This is the cross member of a router's moving gantry. The cutting head runs along it.

- Two columns carry it from below, 815 mm to each side of its middle.
- The head weighs 150 kg and runs on two rails on the front face, 170 mm apart. The cutter's axis is 333 mm in front of that face.
- The head travels 2030 mm. Its stop block is 230 mm wide, and each end needs 60 mm for overrun and buffer.
- The cutter should sink less than 0.05 mm under the head's weight at mid-span.
- A tool magazine of up to 80 kg hangs from one end.
- Cables pass inside both columns through 70 mm openings, run along the beam and leave at its back, 45 mm from the middle. A hand must reach them at both columns.
- Screwed to its back are three suction-cup arms (four M8 each), an oiler and a valve terminal (four M6 each), the tray of the head's cable chain (three M6) and two earth wires (one M6 each).
- Two M12 x 1 limit switches sit in the front face, midway between the rails, 1140 mm to each side of the middle.
- Annual need: 120.

The head hangs far in front, so the beam must resist twist as well as bending. That calls for a closed section: S235 box, 200 x 250 x 8 mm.

At mid-span the sag is 1472 x 1630³ / (48 x 210,000 x 62 x 10^6) = 0.010 mm. With the whole weight at the cutter's axis, 433 mm from the beam's centre, twist adds about 0.018 mm there. Together they stay under 0.05 mm.

The length is 2030 + 230 + 2 x 60 = 2380 mm, sawn. The hollow inside carries the cables. There are 70 mm holes over both columns and one at the back, and two 90 mm holes at the back admit a hand.

Threads for what hangs on the back are cut after the rail seats and end plates are welded on, because welding pulls the box.

CAD program (CadQuery, mm):

```python
"""Gantry beam.

It lies along z, from z = 0 to the magazine's end at z = 2380, with its middle at z = 1190; +x is its back and +y its top.
"""

import cadquery as cq

SENSOR_D = 12
HAND_HOLE = 90
X_OVERRUN = 45
TRIP = 4
BUFFER_L = 15
BEAM_Z = 1115
BEAM_L = 2380
BEAM_W, BEAM_H, BEAM_WALL = 200, 250, 8
HAND_HOLE_Z = 1058
COLUMN_X = 815
CABLE_HOLE = 70
X_TRAY_Z = 1136
X_TRAY_X = (120, 1290)
CUP_X = (-400, 0, 400)
CUP_ARM_Z = 1040
X_REACH = 1015
STRIKER_L = BEAM_L - 2 * (BUFFER_L + X_OVERRUN + X_REACH)


def pair(span, middle=0):
    return [middle - span / 2, middle + span / 2]


def row(count, pitch, middle=0):
    return [middle + (k - (count - 1) / 2) * pitch for k in range(count)]


def seen(xs, zs):
    """Places of the machine, as (y, z) on the beam's back."""
    return [(z - BEAM_Z, x + BEAM_L / 2) for x in xs for z in zs]


BEAM_PADS = [(0, z) for z in pair(2 * COLUMN_X, BEAM_L / 2)]
X_SWITCHES = [(z, 0) for z in pair(2 * (X_REACH + TRIP) + STRIKER_L + SENSOR_D, BEAM_L / 2)]
BEAM_PLUGS = seen(pair(2 * COLUMN_X), [HAND_HOLE_Z])
BACK_BUSH = seen([X_TRAY_X[0] - 75], [X_TRAY_Z + 22])
OILER, VALVE_BANK = (-830, 1180), (-230, 1150)
X_TRAY_SCREWS = seen(row(3, 400, 700), [X_TRAY_Z + 55])
FITTING_SCREWS = [p for x, z in (OILER, VALVE_BANK) for p in seen(pair(170, x), pair(40, z))]
CUP_SCREWS = [p for x in CUP_X for p in seen(pair(108, x), pair(60, CUP_ARM_Z + 15))]
EARTH_SCREWS = seen([-20], [1200, 1216])


def box_section(w, h, wall, long):
    outside = cq.Workplane("XY").rect(w, h).extrude(long).edges("|Z").fillet(2 * wall)
    inside = cq.Workplane("XY").rect(w - 2 * wall, h - 2 * wall).extrude(long).edges("|Z").fillet(wall)
    return outside.cut(inside)


def make_gantry_beam():
    bottom = cq.Workplane("XZ", origin=(0, -BEAM_H / 2, 0))
    front = cq.Workplane("ZY", origin=(-BEAM_W / 2, 0, 0))
    back = cq.Workplane("YZ", origin=(BEAM_W / 2, 0, 0))
    return (
        box_section(BEAM_W, BEAM_H, BEAM_WALL, BEAM_L)
        .copyWorkplane(bottom)
        .pushPoints(BEAM_PADS)
        .hole(CABLE_HOLE, 12)
        .copyWorkplane(front)
        .pushPoints(X_SWITCHES)
        .hole(SENSOR_D, 12)
        .copyWorkplane(back)
        .pushPoints(BACK_BUSH)
        .hole(CABLE_HOLE, 12)
        .pushPoints(BEAM_PLUGS)
        .hole(HAND_HOLE, 12)
        # Threads that run through the wall that the screws enter.
        .pushPoints(X_TRAY_SCREWS + FITTING_SCREWS + EARTH_SCREWS)
        .hole(6, 12)
        .pushPoints(CUP_SCREWS)
        .hole(8, 12)
    )


result = make_gantry_beam()
```
